- A sweeper's roller hood moves up and down; behind it stands a fixed duct. This part closes the gap between them against dust.
- Hood: its rear edge is 500 mm long, between two side plates. The sheet there rises toward the duct at 27°. It has five M4 threads, 110 mm apart, 10 mm from the edge.
- A clamping strip 14 mm wide lies over this part, centred on the threads.
- Duct: an upright flat steel face, 11.5 mm behind the hood's edge.
- Motion: the hood sinks by about 19 mm as bristles wear. The gap must stay closed over that travel, with little drag, since the hood rests on the floor by its own weight.
- Grit and dust, dry.
- 600 a year.

A flexible wiper suits a gap that slides. I use 3 mm natural rubber, which bends easily and stands up to grit, cut from sheet on a steel-rule die.

Along the sloping hood, the duct is 13 to 14 mm from the edge over the working travel. The lip sticks out 18 mm, so it is 4 to 5 mm too long to lie straight: it bends upward and stays in touch. A much longer lip would not seal better: at the same thickness it is softer, presses less and only folds up along the duct.

It is 500 mm long, to fill the space between the side plates. Another 18 mm lies on the hood, enough for the whole clamping strip and 1 mm more. The five holes are 4.5 mm, for M4 screws. The corners are rounded to 2 mm.

CAD program (FreeCAD, mm):

```python
"""Hood lip."""

import FreeCAD as App
import Part
from FreeCAD import Vector

CHEEK_Y = 250
HOOD_LIP = 18
FLAP_T = 3
STRIP_SCREWS = (-220, -110, 0, 110, 220)

STRIP_RISE = 10
STRIP_SPOTS = [(y, STRIP_RISE) for y in STRIP_SCREWS]
t = FLAP_T
holes = [(STRIP_SPOTS, 4.5)]


def holes_at(places, d):
    """Cylinders for round holes through the sheet."""
    return [Part.makeCylinder(d / 2, t + 2, Vector(x, y, -1)) for x, y in places]


piece = Part.makeBox(2 * CHEEK_Y, HOOD_LIP + STRIP_RISE + 8, t, Vector(-CHEEK_Y, -HOOD_LIP, 0))
corners = [e for e in piece.Edges if abs(e.BoundBox.ZLength - t) < 0.01]
piece = piece.makeFillet(2, corners)
for places, d in holes:
    piece = piece.cut(holes_at(places, d))

result = piece
Part.show(result)
```
